Job: an intermediate gear of a steering servo, turning on a fixed 2.01 mm pin. Heights are from the lower face of its larger toothing.
- Below, the pin stands on a fixed round hood, 6.8 mm across at its foot, with its top at 3.65 mm. The gear has to reach down round it.
- Above, a brass bush faces it at 9.65 mm.
- Driven by 11 teeth, module 0.3, shift +0.45, at 9 mm centres, between -0.35 and 2.1 mm; reduction 49:11.
- Drives 35 teeth, module 0.4, shift -0.4, on the same centres, from 7 to 9.5 mm; reduction 35:10. All at 20 degrees.
- Torque 0.24 N m at stall, both ways; greased.
- A wheel turns 0.35 mm below the datum. Above 2.15 mm a neighbour limits the radius to 5.5 mm.
- The shop cannot grind bores under 3 mm.
- 20,000 a year.

The hood forces the shape: a bell with the large wheel at its mouth and the small pinion on its crown. The pinion's teeth start right at the crown, where a hob has no run-out. I therefore mould the gear in one piece from 16MnCr5 powder, which also leaves no joint to carry the torque, and case harden it. The yearly number pays for the mould.

The bell has a 7.3 mm bore, at least 0.25 mm a side round the hood, and is 9.4 mm outside, so its wall is about 1 mm and it stays inside the 5.5 mm radius. A 0.5 mm fillet joins it to the wheel.

The wheel's face is 1.8 mm. The 10-tooth pinion fills the height from 5.2 to 9.5 mm, and the next wheel uses the top 2.5 mm of it. Its rim round the bore is 0.65 mm.

The bore, 2.03 mm and 5.8 mm long, is reamed before hardening because it is too small to grind. It has 0.02 mm of play on the pin.

The part in FreeCAD (millimetres):

```python
"""Second gear."""

import FreeCAD as App
import Part
from FreeCAD import Vector
from math import acos, cos, pi, radians, sin, sqrt, tan


class Gear:
    def __init__(self, module, teeth, shift):
        self.module = module
        self.teeth = teeth
        self.shift = shift


INNER_DRAFT = 0.5
EDGE = 0.2  # broken edges
LEAD_IN = 0.3
PLAY = 0.05
HOOD_TOP_Z = 28.1
PRESSURE_ANGLE = 20
PINION_LASH, FINE_WHEEL_LASH = 0.01, 0.05  # taken off the teeth: 0.04 of backlash in the module 0.4 mesh, 0.06 in the module 0.3 mesh
PINION_FILLET, WHEEL_FILLET = 0.3, 0.5  # radii at the roots, in modules
WHEEL_2 = Gear(0.3, 49, -0.45)
PINION_2 = Gear(0.4, 10, 0.4)
GEAR_BORE = 2.03
FACE_2 = 1.8
GEAR_2_L = 9.5
BELL_D, BELL_BORE, BELL_H = 9.4, 7.3, 5.2
GEAR_2_Z = 24.45
BELL_DEPTH = HOOD_TOP_Z + PLAY - GEAR_2_Z
SHOULDER_R = 0.5


def polar(r, angle):
    return Vector(r * cos(angle), r * sin(angle), 0)


def rims(part, z, d):
    """The round edges of diameter d at height z."""
    return [e for e in part.Edges
            if isinstance(e.Curve, Part.Circle)
            and abs(e.Curve.Radius - d / 2) < 1e-3
            and abs(e.Curve.Center.z - z) < 1e-3]


def tooth_lead_in(gear, z):
    """The ring that is taken off the ends of the teeth at height z, so that they slide into mesh."""
    outside = tip_d(gear) / 2 + EDGE
    corners = [Vector(outside, 0, z), Vector(outside - 2 * EDGE, 0, z), Vector(outside, 0, z - 2 * EDGE)]
    profile = Part.Face(Part.makePolygon(corners + corners[:1]))
    return profile.revolve(Vector(0, 0, 0), Vector(0, 0, 1), 360)


def tip_d(gear):
    return gear.module * (gear.teeth + 2 + 2 * gear.shift)


def root_d(gear):
    return gear.module * (gear.teeth - 2.5 + 2 * gear.shift)


def lash(gear):
    return PINION_LASH if gear.shift > 0 else FINE_WHEEL_LASH


def half_tooth(gear, r):
    """Half the angle that a tooth takes at radius r; below the base circle the flank is radial."""
    pressure = radians(PRESSURE_ANGLE)
    roll = acos(min(1, gear.module * gear.teeth / 2 * cos(pressure) / r))
    return (pi / 2 + 2 * gear.shift * tan(pressure) - lash(gear) / gear.module) / gear.teeth + tan(pressure) - pressure - tan(roll) + roll


def root_fillet(gear):
    """The fillet between flank and root circle: its radius, and the radius of the gear at which it leaves the flank."""
    radius = gear.module * (PINION_FILLET if gear.shift > 0 else WHEEL_FILLET)
    centre, base = root_d(gear) / 2 + radius, gear.module * gear.teeth / 2 * cos(radians(PRESSURE_ANGLE))
    unwound = sqrt(max(centre ** 2 - base ** 2, radius ** 2)) - radius
    return radius, sqrt(centre ** 2 - radius ** 2 - 2 * radius * unwound)


def arc(start, middle, end):
    return Part.Arc(start, middle, end).toShape()


def fillet_arc(start, end, centre, radius):
    """The short arc from start to end around centre."""
    outward = (start + end) * 0.5 - centre
    return arc(start, centre + outward * (radius / outward.Length), end)


def spline(points):
    curve = Part.BSplineCurve()
    curve.interpolate(points)
    return curve.toShape()


def gear_face(gear):
    """Involute teeth, the first on +x; each flank runs into the root circle on a tangent fillet."""
    tip, root, pitch = tip_d(gear) / 2, root_d(gear) / 2, 2 * pi / gear.teeth
    radius, foot = root_fillet(gear)
    radii = [foot + (tip - foot) * (k / 6) ** 2 for k in range(7)]
    at_foot, at_tip = half_tooth(gear, foot), half_tooth(gear, tip)
    at_root = at_foot + acos((foot ** 2 + (root + radius) ** 2 - radius ** 2) / (2 * foot * (root + radius)))
    edges = []
    for middle in (k * pitch for k in range(gear.teeth)):
        edges += [
            fillet_arc(polar(root, middle - at_root), polar(foot, middle - at_foot), polar(root + radius, middle - at_root), radius),
            spline([polar(r, middle - half_tooth(gear, r)) for r in radii]),
            arc(polar(tip, middle - at_tip), polar(tip, middle), polar(tip, middle + at_tip)),
            spline([polar(r, middle + half_tooth(gear, r)) for r in radii[::-1]]),
            fillet_arc(polar(foot, middle + at_foot), polar(root, middle + at_root), polar(root + radius, middle + at_root), radius),
            arc(polar(root, middle + at_root), polar(root, middle + pitch / 2), polar(root, middle + pitch - at_root)),
        ]
    return Part.Face(Part.Wire(edges))


def second_gear_blank():
    """Wheel, bell and pinion in one piece, as moulded; the bell sits over the fixed hood"""
    wheel = gear_face(WHEEL_2).extrude(Vector(0, 0, FACE_2))
    bell_h = BELL_H - FACE_2
    bell_top_d = BELL_D - 2 * bell_h * tan(radians(INNER_DRAFT))
    bell = Part.makeCone(BELL_D / 2, bell_top_d / 2, bell_h, Vector(0, 0, FACE_2))
    gear = wheel.fuse(bell).removeSplitter()
    gear = gear.makeFillet(SHOULDER_R, rims(gear, BELL_H, bell_top_d) + rims(gear, FACE_2, BELL_D))

    gear = gear.cut(Part.makeCone(BELL_BORE / 2, BELL_BORE / 2 - PLAY, BELL_DEPTH))
    # 30 degree lead-in
    seat_r = (BELL_BORE - PLAY) / 2
    gear = gear.cut(Part.makeCone(seat_r + LEAD_IN * tan(radians(30)), seat_r, LEAD_IN))

    pinion = gear_face(PINION_2).extrude(Vector(0, 0, GEAR_2_L - BELL_H))
    pinion.translate(Vector(0, 0, BELL_H))
    pinion = pinion.cut(tooth_lead_in(PINION_2, GEAR_2_L))
    return gear.fuse(pinion).removeSplitter()


gear = second_gear_blank()
bore = Part.makeCylinder(GEAR_BORE / 2, GEAR_2_L, Vector(0, 0, BELL_DEPTH))
countersink = Part.makeCone(GEAR_BORE / 2 + EDGE, GEAR_BORE / 2, EDGE, Vector(0, 0, BELL_DEPTH))
gear = gear.cut(bore).cut(countersink)

result = gear
Part.show(result)
```
